Keeps a lander's foot pad on its ball joint.

- Datum: the centre of a steel ball of 40 mm diameter. A 24 mm neck rises from it.
- The pad's hub cups the lower half of the ball and takes all landing load. Its flat top is level with the ball's centre, inside a round recess 72.05 mm wide and 25 mm deep.
- The hub has four M5 threads on a 56 mm circle.
- The pad must tilt 15° every way.
- The leg's foot, 28 mm square, begins 24 mm above the ball's centre and tilts with the neck. The neck ends in an 18 mm shank, which is pressed into the foot only after the ring has been slipped over it and screwed down.
- Load: the 3 kg pad pulls down at 60 m/s², so 180 N.
- Dust, vacuum, −150 °C at night.
- Needed: 4 a year.

Since the hub takes the landing, this ring only has to stop the pad from falling off: 180 N. Its shape is set by tilt, not by strength.

The inside is a spherical seat of 20.05 mm radius, which closes over the ball to an opening of 31.6 mm. That leaves over 4 mm of metal overlapping the ball all round. The lip sits 52° from the axis and the neck fills 37° of that, so 15° are left for tilting. Above the lip a 45° flare keeps out of the neck's way.

The ring is 14 mm high. At full tilt the foot's corner comes down to about 18 mm, so they don't touch. The screw heads are sunk 5.5 mm for the same reason.

It is turned from 7075 bar, with seat and 72 mm outside from the lathe, so the recess centres it. The four counterbored holes are milled afterwards.

The part in CadQuery (millimetres):

```python
"""Ball retainer."""

import math
import cadquery as cq

CLEAR = {2: 2.4, 2.5: 2.9, 3: 3.4, 4: 4.5, 5: 5.5, 6: 6.6, 8: 9, 10: 11, 12: 13.5, 16: 17.5}
BALL_R = 20
NECK_D = 24
PAD_TILT = 15
RETAINER_D = 72
RETAINER_H = 14
RETAINER_PCD = 56


def sin(degrees):
    return math.sin(math.radians(degrees))


def cos(degrees):
    return math.cos(math.radians(degrees))


def tan(degrees):
    return math.tan(math.radians(degrees))


def polar(r, degrees):
    return r * cos(degrees), r * sin(degrees)


edge = 0.5
cup = BALL_R + 0.05
lip_angle = 90 - PAD_TILT - math.degrees(math.asin(NECK_D / 2 / cup)) - 0.2
lip = polar(cup, lip_angle)

retainer = (
    cq.Workplane("XZ")
    .moveTo(cup, 0)
    .lineTo(RETAINER_D / 2 - edge, 0)
    .lineTo(RETAINER_D / 2, edge)
    .lineTo(RETAINER_D / 2, RETAINER_H - edge)
    .lineTo(RETAINER_D / 2 - edge, RETAINER_H)
    .lineTo(lip[0] + (RETAINER_H - lip[1]) * tan(45), RETAINER_H)
    .lineTo(*lip)
    .threePointArc(polar(cup, lip_angle / 2), (cup, 0))
    .close()
    .revolve(360, (0, 0, 0), (0, 1, 0))
    .faces(">Z")
    .workplane(origin=(0, 0, RETAINER_H))
    .polarArray(RETAINER_PCD / 2, 45, 360, 4)
    .cboreHole(CLEAR[5], 10, 5.5)
)

result = retainer
```
